A 150 g sound-speed probe stands on the back of a flooded submarine hull and must lift straight out from above for cleaning. It needs a support between two cross plates 40 mm apart; heights are from the hull's axis and distances from the rear face of the forward plate, through which two M5 screws enter at heights 68 and 84. The probe's foot, 38 x 28 mm, lies at height 89, with a 15.8 mm connector pointing 12 mm down at distance 26 and two M4 screws at distance 6.5, 8.5 mm to each side, while other cables pass below height 58. It works in sea water, sees only hand knocks, and ten are wanted a year.

A plain block fills the 40 mm between the plates but for 0.2 mm, and needs no bracket. At exactly 40 mm it would have no play for milling tolerance or swelling in water, so it is 39.8 mm long and stops 0.2 mm short of the rear plate. It is 30 mm wide, just over the probe's foot, and 28 mm high, so its underside at 61 stays 3 mm above the cables.

Acetal takes up little water, does not corrode and holds cut threads well enough for this light load. The block is milled from plate, with drilling from the top and from one end.

A 16 mm hole runs right through. It locates the connector with 0.2 mm of play and lets the lead leave below. The two M4 threads beside it are 16 mm deep and open upwards, so the probe comes off without touching the frame. The two M5 threads enter from the front end, 12 mm deep. With their drill points they stop about 3 mm short of the connector's hole and pass between the M4 threads.

The model, in FreeCAD:

```python
"""Probe seat.

The block's x runs aft from midway between the plates, its z up from the underside, at height 61.
In the sizes below, x counts from the hull's nose; the forward plate's rear face is at 576.
"""

import FreeCAD as App
import Part
from FreeCAD import Vector

LIFT_BOLTS = (68, 84)
PROBE_HEAD = (602, 118, 28, 40)  # x, z, diameter, length
PROBE_SEAT = (61, 30, 28)
SEAT_PLAY = 0.2  # at the rear end, for milling tolerance and swelling in water
PROBE_PILOT = (16, 12)
PROBE_BOLT = (582.5, 8.5)
FORMER_T = 12
FIN_FORMERS = (564, 616)
PITCH = {4: 0.7, 5: 0.8}
DOWN = Vector(0, 0, -1)


def tapped(at, along, m, depth):
    """What drill and tap take out."""
    r = round(m - PITCH[m], 1) / 2
    deep = depth + 2 * PITCH[m]
    thread = Part.makeCylinder(m / 2, depth + 0.6, at - along * 0.6, along)
    core = Part.makeCylinder(r, deep, at, along)
    tip = Part.makeCone(r, 0, 0.6 * r, at + along * deep, along)
    return thread.multiFuse([core, tip]).removeSplitter()


SEAT_L = FIN_FORMERS[1] - FIN_FORMERS[0] - FORMER_T  # between the plates; the block is shorter by its play
SEAT_X = FIN_FORMERS[1] - SEAT_L / 2
PROBE_TAPS = [tapped(Vector(PROBE_BOLT[0] - SEAT_X, side * PROBE_BOLT[1], PROBE_SEAT[2]), DOWN, 4, 16) for side in (-1, 1)]
PROBE_SEAT_HOLES = [Part.makeCylinder(PROBE_PILOT[0] / 2, PROBE_SEAT[2] + 2, Vector(PROBE_HEAD[0] - SEAT_X, 0, -1)), *PROBE_TAPS,
                    *(tapped(Vector(-SEAT_L / 2, 0, z - PROBE_SEAT[0]), Vector(1, 0, 0), 5, 12) for z in LIFT_BOLTS)]

seat = Part.makeBox(SEAT_L - SEAT_PLAY, PROBE_SEAT[1], PROBE_SEAT[2], Vector(-SEAT_L / 2, -PROBE_SEAT[1] / 2, 0))
seat = seat.makeFillet(2, [e for e in seat.Edges if e.BoundBox.ZLength > 1])
seat = seat.cut(PROBE_SEAT_HOLES).removeSplitter()

result = seat
Part.show(result)
```
